Each time a robot picks up a tool, two 6 mm hardened pins on the tool enter its wrist plate and take the twisting load. This part lines one of the two pin holes.

- 1,600 are needed a year.
- The plate is aluminium. Its hole is 9.5 H6, with a shoulder 8.5 mm below the face and a 7.5 mm hole beyond.
- Nothing may stand above the plate's face.
- The pin needs a 6 F7 bore and may arrive 0.5 mm off centre.
- Side load: up to 1,715 N, in either direction.
- It must stay tight from 5 to 60 °C, though only 1.25 mm of aluminium separates one hole from the plate's rim.
- A workshop must be able to replace it when worn.

Repeated pin entry wears the bore, so the bushing is O1 tool steel, turned, hardened and ground inside and out.

It is 8 mm long and rests on the shoulder, so its top lies 0.5 mm below the plate's face. The mouth has a 1.2 mm radius to guide a pin that arrives off centre. That leaves 6.8 mm of straight bore, and the pin presses on it with 1,715/(6 × 6.8) = 42 MPa.

The outside is ground to 9.525 mm, which gives 0.010 to 0.025 mm of grip in the H6 hole. Warming by 40 °C takes away 9.5 × 40 × 0.000012 = 0.005 mm, so it stays tight. More grip would only load the thin wall at the rim.

The bore is ground to 6.019 to 6.024 mm, because it shrinks when the bushing is pressed in. At the tightest, the hole squeezes the bushing with about 90 MPa, which closes the bore by 2 × 90 × 9.5² × 6/(207,000 × (9.5² − 6²)) = 0.009 mm. A bore ground to 6 F7, 6.010 to 6.022 mm, could so end at 6.001 mm, and the pin might jam. At the loosest, the bore closes by only 0.009 × 0.010/0.025 = 0.004 mm. The larger bore so ends between 6.019 − 0.009 = 6.010 mm and 6.024 − 0.004 = 6.020 mm, which is 6 F7 when fitted.

A lead-in 0.8 mm long starts it straight in the press. The bore's lower edge is left square, so a puller in the wider hole below can catch behind it.

The part in CadQuery (millimetres):

```python
"""Locating bushing. z = 0 is its lower end, which rests on the shoulder; the mouth is at the top."""

import cadquery as cq

EDGE = 0.3  # broken edges
SMALL_EDGE = 0.2
SEAL_LEAD = 0.8
BUSH_SEAT_D = 9.5
BUSH_MOUTH_R = 1.2
BUSH_BORE_D = 6.019  # ground to 6.019 to 6.024: 6 F7 once pressed in, for the tool's 6 mm pin
BUSH_L, BUSH_PRESS = 8, 0.025  # 0.01 to 0.025 tight: it still grips when warm, and the thin wall to the rim bears it
BUSH_R = (BUSH_SEAT_D + BUSH_PRESS) / 2

result = (
    cq.Workplane("XZ")
    .moveTo(BUSH_R - SMALL_EDGE, BUSH_L)
    .lineTo(BUSH_R, BUSH_L - SMALL_EDGE)
    .lineTo(BUSH_R, SEAL_LEAD)
    .lineTo(BUSH_R - EDGE, 0)
    .lineTo(BUSH_BORE_D / 2, 0)
    .lineTo(BUSH_BORE_D / 2, BUSH_L - BUSH_MOUTH_R)
    .tangentArcPoint((BUSH_MOUTH_R, BUSH_MOUTH_R), relative=True)
    .close()
    .revolve(360, (0, 0, 0), (0, 1, 0))
)
```
